Under the nose of a pluggable module, this part turns a handle's swing into the push that frees the cage's latch. Origin: cage stop, module's underside, centre line; x runs into the cage; mm.
- Handle: two cranked ends of 0.8 wire, straight from y ±0.6 to ±1.54, on a 2.0 radius about x -6.2, z 0.2. At rest they are at x -7.59; they travel 2.8 rearward in 90° and 3.4 at most, and must drive both ways.
- Track: 7.6 wide, z 0.65 to -1.4, ending at x -0.75. Beyond it, two slots 1.3 wide at y ±2 lead on. It is open below round the crank, to z -2.
- Latch: a sprung tongue, 5.1 wide, hooked on a post 2.65 wide, 0.65 deep, front x 2.5. It must be pressed at least 0.95 below the underside.
- At rest, nothing past x 0.
- Runs dry, 0 to 70 °C; 300,000 a year.

It has to slide dry on metal and cost little, so it is injection-moulded in acetal, shaped for one straight pull.

Two prongs, each 1.0 wide, pass either side of the post: 3.0 between them clears its 2.65, and 5.0 over both stays within the tongue. At rest they end at x 0. Their undersides are at z -1.3, which presses the tongue up to 0.65 further than the post is deep. Ramps of 45°, 1.1 long, wedge it down gradually, and a small chamfer on top leads the tips into their slots.

Wings 7.3 wide guide it in the 7.6 track, with 0.1 of play above and below. At the front, a yoke has a 0.95 slot for each wire end. The slots run right through in height, because the crank rises and falls as it swings. The 1.0 web between them joins the yoke's front and rear, so the handle can pull the slider back as well as push it.

The part in FreeCAD (millimetres):

```python
"""Release slider."""

from math import radians, sin

import FreeCAD as App
import Part
from FreeCAD import Vector

PLAY = 0.1
WIRE = 0.8
PIVOT_X = -6.2
PIVOT_Z = 0.2
CRANK = 2
CRANK_LEAD = 44
END_GAP = 1.2
CRANK_X = PIVOT_X - CRANK * sin(radians(CRANK_LEAD))
JOURNAL_D = WIRE + PLAY
TRAY_H = 2
TRACK_W = 7.6
TRACK_TOP = PIVOT_Z + JOURNAL_D / 2
TRACK_Z = -1.4
YOKE_W, YOKE_L, YOKE_SLOT, WING_X, WING_L = 3.1, 2.7, WIRE + 0.15, -5.6, 1.25
PRONG_Y = 2
PRONG_W = 1
RAMP = 1.1
PRONG_LEAD = 0.25


def block(x0, x1, width, z0, z1, y=0):
    return Part.makeBox(x1 - x0, width, z1 - z0, Vector(x0, y - width / 2, z0))


top, bottom = TRACK_TOP - PLAY, TRACK_Z + PLAY
profile = [
    (WING_X, bottom),
    (-RAMP, bottom),
    (0, bottom + RAMP),  # 45 degree ramps wedge the cage's tongue off the post
    (0, top - PRONG_LEAD),
    (-PRONG_LEAD, top),
    (WING_X, top),
    (WING_X, bottom),
]
outline = Part.makePolygon([Vector(x, PRONG_Y - PRONG_W / 2, z) for x, z in profile])
prong = Part.Face(outline).extrude(Vector(0, PRONG_W, 0))
slots = [  # a slot for each end of the crank
    block(
        CRANK_X - YOKE_SLOT / 2, CRANK_X + YOKE_SLOT / 2, YOKE_W, -TRAY_H, TRAY_H,
        way * (END_GAP / 2 - PLAY + YOKE_W / 2),
    )
    for way in (1, -1)
]
slider = block(WING_X, WING_X + WING_L, TRACK_W - 3 * PLAY, bottom, top).multiFuse([
    prong,
    prong.mirror(Vector(0, 0, 0), Vector(0, 1, 0)),
    block(CRANK_X, WING_X, YOKE_W, bottom, top),
    block(CRANK_X - YOKE_L / 2, CRANK_X + YOKE_L / 2, YOKE_W, -TRAY_H, top),
])
for slot in slots:
    slider = slider.cut(slot)

result = slider.removeSplitter()
Part.show(result)
```
